Four eddy-current probes watch the sideways position of a rotor that floats on magnetic bearings. Design the holder that keeps them round the shaft.

- It stands on the flat end of a steel magnet pole, the datum. The pole has four M4 threads on an 84 mm circle, midway between the probes' directions.
- The shaft's measuring band is 48 mm across and, while the rotor floats, covers the heights from -3.5 to 16.6 mm.
- Probes: M8 x 1, 25 mm long, 90 degrees apart, pointing at the band. Their tips stand 0.75 mm from it, are set by turning, and are then locked by nuts 3 mm thick and 11 mm across flats.
- Room: a chamber 130 mm across and 19.5 mm high, shared with the probes' leads.
- Vacuum, where trapped air leaks out for days.
- Each machine has two: 600 a year.

A plain ring holds all four probes, so each opposite pair shares one axis. It is 14 mm high, which puts the threads at 7 mm, close to the middle of the band. M4 screw heads on top end at 18 mm, inside the 19.5 mm chamber.

The 56 mm bore clears the band by 4 mm and leaves the probe tips 3.25 mm proud, away from the ring's own metal.

Outside it is 96 mm across, with four flats 46 mm from the axis. They seat the lock nuts squarely and within the probe's length. The probe's rear end lies at 24 + 0.75 + 25 = 49.75 mm, so a 3 mm nut on the flat is filled with thread. On the round, at 48 mm, the nut would have only 1.75 mm.

Every hole goes through, and the probes' holes stay open at the bore. But the pole and the screw heads close the four screw holes, and each would trap about 47 mm³ of air round its M4 screw. So a groove in the top face, 1 mm wide and 0.5 mm deep, lets the air out from each screw hole to the rim, past the 7 mm head. The ring is turned from 6061 aluminium tube, which doesn't carry the pole's stray flux.

CAD program (CadQuery, mm):

```python
"""Sensor ring."""

import cadquery as cq

CLEAR = {3: 3.4, 4: 4.5, 5: 5.5, 6: 6.6, 8: 9, 10: 11, 12: 13.5, 16: 17.5}
SENSE_L = 14
SENSOR_SCREWS = (84, 4, 45)
CAP_D = 96
PROBE_FLAT = 46
PROBE_THREAD = (8, 1)
VENT_GROOVE = (1, 0.5)  # wide, deep

screw_circle, screw_count, screw_start = SENSOR_SCREWS

holder = (
    cq.Workplane("XY")
    .circle(CAP_D / 2)
    .circle(56 / 2)
    .extrude(SENSE_L)
    .edges("%CIRCLE")
    .chamfer(0.5)
)

flats = cq.Workplane("XY").box(
    2 * PROBE_FLAT, 2 * PROBE_FLAT, SENSE_L, centered=(True, True, False)
)
holder = holder.intersect(flats)

screws = (
    cq.Workplane("XY")
    .polarArray(screw_circle / 2, screw_start, 360, screw_count)
    .circle(CLEAR[4] / 2)
    .extrude(SENSE_L)
)
holder = holder.cut(screws)

# Let the air round the screws out past their heads
vents = (
    cq.Workplane("XY", origin=(0, 0, SENSE_L - VENT_GROOVE[1]))
    .polarArray(screw_circle / 2, screw_start, 360, screw_count)
    .rect(CAP_D / 2, VENT_GROOVE[0], centered=(False, True))
    .extrude(VENT_GROOVE[1])
)
holder = holder.cut(vents)

for plane in ("YZ", "XZ"):
    probe = (
        cq.Workplane(plane, origin=(0, 0, SENSE_L / 2))
        .circle(PROBE_THREAD[0] / 2)
        .extrude(CAP_D, both=True)
    )
    holder = holder.cut(probe)

result = holder
```
